A robot mop drives two round cloths. Please design the carrier between spindle and cloth; with two per robot that makes 120,000 a year.

Heights count from the spindle's lower end face.
- Spindle: magnetic stainless steel, a 5 mm hexagon over its last 6 mm. A 6 x 3 mm disc magnet belongs to the carrier and meets the end face.
- Cloth: 128 mm across, on self-adhesive hook tape 122 mm across with a 23 mm centre hole. The tape sticks to the carrier's underside and is die-cut with the same openings for water as the carrier.
- With the mop raised, the robot's floor is at 1.5 mm. A 14 mm hole round the spindle gives room up to 6 mm.
- Water drips from above, 41 to 55 mm from the axis, and must reach the cloth.

It turns at 180 rpm, pressed down with about 4 N; the drive can peak at 0.45 N m. The owner pulls it off by hand to wash the cloth.

Height is the tight dimension: only 1.5 mm lies between the spindle's end and the robot's floor when the mop is raised. The plate therefore hangs lower. Its underside is 3 mm below the spindle's end, just the magnet's thickness, and it is 2.8 mm thick. Eight radial ribs stiffen it and stop 0.5 mm short of the floor.

I mould it in ABS, which stands water and is stiff enough at 124 mm across.

Torque goes through a hexagon socket, 5.25 mm across flats and 5.5 mm deep, in a 10.4 mm hub that enters the 14 mm hole. At 0.45 N m each corner presses on its flat with about 60 N, because it bears only 1.2 mm from the flat's middle. The play lets the disc slip on and off, and the magnet alone holds it up. The magnet is glued into its hole, because the spindle presses the disc down through it.

Eight windows, 16 mm radially by 25 mm, cover radii from 40 to 56 mm, so that the drips reach the cloth as the disc turns. The gate sits 8 mm from the axis, inside the tape's hole, where its stub touches nothing.

CAD program (FreeCAD, mm):

```python
"""Mop disc. z = 0 is the cloth's underside; the spindle's lower end face lies at z = 9."""

import math
import FreeCAD as App
import Part
from FreeCAD import Vector

DRAFT = 0.6
PAD_D = 128
Z_SPINDLE = 9
Z_AXIS = Vector(0, 0, 1)


def inset(z0, z1, draft=DRAFT):
    return abs(z1 - z0) * math.tan(math.radians(draft))


def panel(w, h, x, z):
    return Part.makePolygon([
        Vector(x - w / 2, -h / 2, z),
        Vector(x + w / 2, -h / 2, z),
        Vector(x + w / 2, h / 2, z),
        Vector(x - w / 2, h / 2, z),
        Vector(x - w / 2, -h / 2, z),
    ])


def hexagon(across_flats, z):
    r = across_flats / 2 / math.cos(math.radians(30))
    points = [Vector(r * math.cos(math.radians(60 * k)), r * math.sin(math.radians(60 * k)), z) for k in range(6)]
    return Part.makePolygon(points + points[:1])


def disc(d, z0, z1, draft):
    return Part.makeCone(d / 2, d / 2 - inset(z0, z1, draft), z1 - z0, Vector(0, 0, z0))


def rib(w, h, x, z0, z1):
    d = 2 * inset(z0, z1)
    return Part.makeLoft([panel(w, h, x, z0), panel(w - d, h - d, x, z1)], True, True)


SPINDLE_HEX = 5
PAD_T, TAPE_T, DISC_T = 5, 1, 2.8
Z_DISC = PAD_T + TAPE_T


def water_windows():
    window = Part.makeBox(16, 25, DISC_T, Vector(48 - 16 / 2, -25 / 2, Z_DISC))
    window = window.makeFillet(4, [e for e in window.Edges if e.BoundBox.ZLength > DISC_T / 2])
    return [window.rotated(Vector(0, 0, 0), Z_AXIS, 22.5 + 45 * k) for k in range(8)]


part = disc(PAD_D - 4, Z_DISC, Z_DISC + DISC_T, 10)
boss = disc(10.4, Z_DISC + 2, Z_SPINDLE + 5.5, 1)
one_rib = rib(54, 1.3, 31.8, Z_DISC + 2, Z_DISC + 4)
ribs = [one_rib.rotated(Vector(0, 0, 0), Z_AXIS, 45 * k) for k in range(8)]
part = part.multiFuse([boss] + ribs).removeSplitter()

for window in water_windows():
    part = part.cut(window)

socket = Part.makeLoft([
    hexagon(SPINDLE_HEX + 0.25, Z_SPINDLE + 5.5),
    hexagon(SPINDLE_HEX + 0.25 - 2 * inset(Z_SPINDLE + 5.5, Z_SPINDLE), Z_SPINDLE),
], True, True)
part = part.cut(socket)
# the magnet goes in from below
part = part.cut(Part.makeCylinder(6.05 / 2, Z_SPINDLE - Z_DISC, Vector(0, 0, Z_DISC)))

result = part.removeSplitter()
Part.show(result)
```
